Two of these pins guide a tool onto a robot's wrist plate and then take the twist and the tool's sideways weight between them, up to 6.2 kN on each. From the plate's tool face, the seat is a recess 22.2 mm wide and 3 mm deep, then a 13 H7 hole 20.5 mm deep in aluminium with a 1 mm lead-in, then 12 mm of M6 thread. Above the face, the tool brings a 12.7 mm bushing that may arrive 1 mm off centre, and the pin must enter it before a neighbouring 25 mm high cage meets the tool. The tool may rest only on the plate's face. Pins wear and are replaced from the tool side, greased, at 2,000 a year for new units.

Load and guiding are kept apart from fastening. A 12.99 mm ground shank, 20 mm long, takes the side load in the hole, and an M6 set screw bonded into its end only keeps the pin in. A 3.7 mm hole through the nose lets a 3 mm key reach that screw from the tool side.

The pin bears on its bushing in a band 12.7 mm across, from 5 to 7.5 mm up. The hole's support starts 4 mm down and bending peaks about 3 mm deeper: 6.2 kN × 11.6 mm over 214 mm³, about 335 MPa. Hardened 440C takes that and resists wear.

Above the band the pin tapers to 10.5 mm at 26 mm, 1.1 mm clear all round, and ends in a round nose at 31 mm, ahead of the cage. The collar stops 0.3 mm below the face. It is turned, vacuum hardened, and ground on shank and band in one holding, so the two are coaxial.

The part in CadQuery (millimetres):

```python
"""Alignment pin."""

import math

import cadquery as cq

M6 = (6, 1, 5)
RUN_OUT = 3  # pitches drilled beyond a blind thread
FACE_SET_BACK = 0.3  # the tool rests on the plate's face, never on the pin's collar
LEAD_IN = 0.6
ROOT_R = 0.8
COLLAR_D = 21.8
COLLAR_H = 3
PIN_D, PIN_NECK_D, PIN_NECK_Z, PIN_BAND, PIN_NOSE_R, PIN_NOSE_Z, KEY_HOLE = 12.7, 12.2, 4.5, (5, 7.5), 5.25, 26, 3.7
SHANK_BORE, SHANK_L = 13, 20  # the shank takes the side load; the set screw only keeps the pin in
SHANK_D = SHANK_BORE - 0.01
SHANK_END = -COLLAR_H - SHANK_L
STUD_THREAD_L = 12


def drill_depth(thread, length):
    return length + RUN_OUT * thread[1]


nose_mid = PIN_NOSE_R * math.sqrt(0.5)

pin = (
    cq.Workplane("XZ")
    .moveTo(0, SHANK_END)
    .lineTo(SHANK_D / 2 - LEAD_IN, SHANK_END)
    .lineTo(SHANK_D / 2, SHANK_END + LEAD_IN)
    .lineTo(SHANK_D / 2, -COLLAR_H - ROOT_R)
    .tangentArcPoint((SHANK_D / 2 + ROOT_R, -COLLAR_H), relative=False)
    .lineTo(COLLAR_D / 2, -COLLAR_H)
    .lineTo(COLLAR_D / 2, -FACE_SET_BACK)
    .lineTo(PIN_NECK_D / 2 + ROOT_R, -FACE_SET_BACK)
    .tangentArcPoint((PIN_NECK_D / 2, -FACE_SET_BACK + ROOT_R), relative=False)
    .lineTo(PIN_NECK_D / 2, PIN_NECK_Z)
    .lineTo(PIN_D / 2, PIN_BAND[0])
    .lineTo(PIN_D / 2, PIN_BAND[1])
    .lineTo(PIN_NOSE_R, PIN_NOSE_Z)
    .threePointArc((nose_mid, PIN_NOSE_Z + nose_mid), (0, PIN_NOSE_Z + PIN_NOSE_R))
    .close()
    .revolve(360, (0, 0), (0, 1))
)

# tapped hole for the set screw
pin = pin.faces("<Z").workplane(origin=(0, 0, SHANK_END)).hole(M6[0], STUD_THREAD_L)
pin = pin.faces("<Z").workplane(origin=(0, 0, SHANK_END)).hole(M6[2], drill_depth(M6, STUD_THREAD_L))
# a 3 mm key reaches the set screw through the nose
pin = pin.faces("<Z").workplane(origin=(0, 0, SHANK_END)).hole(KEY_HOLE)

result = pin
```
